A module is locked in its cage by a small post that must sink out of sight when a handle is opened. This part carries the post. Sizes in mm from its pivot axis, y rearwards, z up.
- Post: holding face at y 11.0, square to the front, at most 2.65 wide, 2.6 long, from z 0.95 down to 0.30. A sprung tongue must ride over it from the rear.
- Pull on the post: 90 N rearwards.
- Handle cam: axis at y -11.2, z 0.3. At rest a 3.3 wide flat lies 0.75 from the axis, rising 15 degrees to the rear; when opened, a round of 1.6 radius replaces it.
- A leaf spring presses down at y 3.8, z 0.34, with 2 to 3.5 N.
- Channel 5.5 wide; pivot seats 1.55 wide, open below, reaching x ±3.85. A plate at z -0.7 closes them from y 0 to 8.5.
- A circuit board lies at z 3.2.
- 200,000 a year.

With the cam 11.2 mm in front of the pivot and the post 11 mm behind, a plain two-armed lever does the job. Its cranked shape suits a straight-pull zinc casting, parted through the stubs and plated with copper and nickel.

The cam turns it about 4.6 degrees, which lifts the post some 0.85 mm for a height of 0.65. The tail's end rises about 1.1 mm and stays under the board.

The 90 N acts above the pivot, so it turns the post further out, and the crank rests on the plate. The tail is 5.2 x 0.85 mm: 90 × 0.75 / 0.626 = 108 MPa of bending plus 20 of tension, well under zinc's yield of about 220. The 1.4 mm stubs see about 104 MPa at their roots.

The post's rear slopes at 28 degrees to lift the tongue. The front tab is 3 mm wide to fit under the cam, and its top leans 15 degrees like the flat.

CAD program (CadQuery, mm):

```python
"""Latch rocker. About its stubs. Its crank rests on the latch plate; the cam's lift of 0.9 draws the post 0.85 up, clear of the cage's tongue."""

from math import cos, radians, tan
import cadquery as cq

PLAY = 0.15
FRONT = -21.5
FACE = -18
REAR = 47.5
BELLY = 2.25
WALL = 0.8
HINGE_Y = -19.7
HINGE_Z = 1.6
CAM_FLAT, CAM_SLOPE, TAB_W = 0.75, 15, 3  # the flat's distance from the pin, and its lean; the rocker's tab under it
PIVOT_Y, PIVOT_Z, STUB_D, STUB_X = -8.5, 1.3, 1.4, (2.05, 3.7)
ROCKER_W, ROCKER_Z, CRANK_Y, TAIL_T, TAIL_LEAD = 5.2, (1.15, 1.7), (-3, -2), 0.85, 0.4
POST_Y, POST_W, POST_L, POST_H, POST_LAND, POST_TIP = REAR - 45, 2.6, 2.6, 0.65, 1.4, 0.6  # SFP latch post
PLATE_T = 0.6
POCKET_Y = (FACE + WALL, -10.2)
ROCKER_END = POST_Y + POST_L + TAIL_LEAD


def both(half):
    """An outline from its right half."""
    return half + [(-x, y) for x, y in reversed(half)]


def sides(x0, x1):
    """A span in x, and its mirror image."""
    return [(x0, x1), (-x1, -x0)]


def across(outline, x):
    """A side view, extruded over a span in x."""
    return cq.Workplane("YZ").workplane(offset=x[0]).polyline(outline).close().extrude(x[1] - x[0])


lean, step, point = radians(CAM_SLOPE), BELLY - PLATE_T, POST_Y + POST_L
under_pin, ramp = HINGE_Z - CAM_FLAT / cos(lean), POST_H / (POST_L - POST_LAND)

rocker = across(
    [(FRONT, 0), (POCKET_Y[0], 0), (POCKET_Y[1], PLATE_T + PLAY), (CRANK_Y[1], PLATE_T), (CRANK_Y[1] + step, BELLY), (ROCKER_END, BELLY),
     (ROCKER_END, BELLY + TAIL_T), (CRANK_Y[0] + step, BELLY + TAIL_T), (CRANK_Y[0], ROCKER_Z[1]),
     (HINGE_Y + (ROCKER_Z[0] - under_pin) / tan(lean), ROCKER_Z[0]), (FRONT, under_pin + (FRONT - HINGE_Y) * tan(lean))],
    (-ROCKER_W / 2, ROCKER_W / 2),
)
for x in sides(TAB_W / 2, ROCKER_W):
    rocker = rocker.cut(
        cq.Workplane("XY", origin=(x[0], FRONT, 0)).box(x[1] - x[0], POCKET_Y[0] - FRONT, BELLY, centered=False)
    )
for x in sides(*STUB_X):
    rocker = rocker.union(
        cq.Workplane("YZ", origin=(x[0], PIVOT_Y, PIVOT_Z)).circle(STUB_D / 2).extrude(x[1] - x[0])
    )

# Latch post: square to the front, pointed to the rear; its ramp runs on across the tail's edge
post = (
    cq.Workplane("XY")
    .workplane(offset=BELLY - POST_H)
    .polyline(both([(POST_W / 2, POST_Y), (POST_W / 2, POST_Y + POST_TIP / 2), (POST_TIP / 2, point)]))
    .close()
    .extrude(POST_H)
)
rocker = rocker.union(post).cut(
    across([(POST_Y + POST_LAND, BELLY - POST_H), (ROCKER_END, BELLY - POST_H), (ROCKER_END, BELLY + TAIL_LEAD * ramp)],
           (-ROCKER_W, ROCKER_W))
)

result = rocker.translate((0, -PIVOT_Y, -PIVOT_Z))
```
